- All cables and air lines of a small robot enter through this panel at the back of its base. It is wired on the bench and fitted as a unit.
- Datum: centre line of the base, heights from the bench.
- Recess in the base: 101 × 93 mm, heights 21.5 to 114.5, 2 to 3.6 mm deep, corners R5.5. M4 threads at (±45, 80), (±45, 108) and (0, 27).
- Windows behind it: ±46 wide from height 32 to 74.5, and ±36 wide from 93 to 109.
- Two round sockets: barrel Ø33.3, flange 39.7 mm square, M3 screws on a 31.75 mm square. Their plugs have Ø41 nuts, turned by hand.
- Four elbow couplings for air, of the banjo type: a hollow bolt M8 × 0.75, turned with a hexagon key, holds a body 17 mm wide.
- Load: plugging by hand and the weight of two cables. One socket carries 200 V AC; its shell and this plate must be earthed here.
- Yearly need: 800.

Everything here is fixed from outside, on a plate that must come off as a unit. Threads in the plate itself save loose nuts. 3 mm of 5052 aluminium gives six turns for the M3 screws and four for the fine M8 threads. It is laser-cut, tapped in a jig and painted with its threads masked.

The plate measures 100 × 92 mm with R5 corners, 0.5 mm smaller than its recess on each side.

The sockets stand at ±26, height 52. Their plug nuts then have 11 mm between them for fingers, and all eight screws end inside the window. Holes of 35 mm clear the barrels.

The air couplings are in a row at height 101, 18 mm apart, which leaves 1 mm between their bodies. Five 4.5 mm holes take the fixing screws. One screw of the 200 V socket is longer, with a nut and an earth ring behind the plate. There a spot of 8 mm round it is masked too, as paint would keep the earth from the plate.

CAD program (OpenSCAD, mm):

```openscad
// Connector plate, drawn lying on its back: x from the base's centre line, y the height from the bench, z outward.

$fn = 96;
eps = 0.01;

function pairs_u(points) = [for (p = points, side = [-1, 1]) [side * p[0], p[1]]];

CLEAR_M4 = 4.5;
SOCKET_THREAD = 3;
AIR_THREAD = 8;  // M8 is the fine thread of the air couplings
PANEL_T = 3;
PANEL_HALF = 50;
PANEL_LOW = 22;
PANEL_HIGH = 114;
PANEL_RADIUS = 5;
PANEL_SCREWS = concat(pairs_u([[45, 80], [45, 108]]), [[0, 27]]);
SOCKETS = pairs_u([[26, 52]]);
SOCKET_HOLE = 35;
SOCKET_PATTERN = pairs_u([[31.75 / 2, 31.75 / 2], [31.75 / 2, -31.75 / 2]]);  // MIL-DTL-83723, shell 22
SOCKET_SCREWS = [for (centre = SOCKETS, p = SOCKET_PATTERN) centre + p];
AIR_INLETS = [for (k = [0:3]) [18 * (k - 1.5), 101]];

module slab(u0, u1, v0, v1, radius) {
    translate([u0, v0])
        offset(r = radius) offset(delta = -radius)
            square([u1 - u0, v1 - v0]);
}

// Round holes of diameter d through the whole plate.
module holes(points, d) {
    for (p = points)
        translate([p[0], p[1], -eps])
            cylinder(d = d, h = PANEL_T + 2 * eps);
}

difference() {
    linear_extrude(PANEL_T)
        slab(-PANEL_HALF, PANEL_HALF, PANEL_LOW, PANEL_HIGH, PANEL_RADIUS);
    holes(SOCKETS, SOCKET_HOLE);
    holes(PANEL_SCREWS, CLEAR_M4);
    // Socket screws
    holes(SOCKET_SCREWS, SOCKET_THREAD);
    // Air couplings
    holes(AIR_INLETS, AIR_THREAD);
}
```
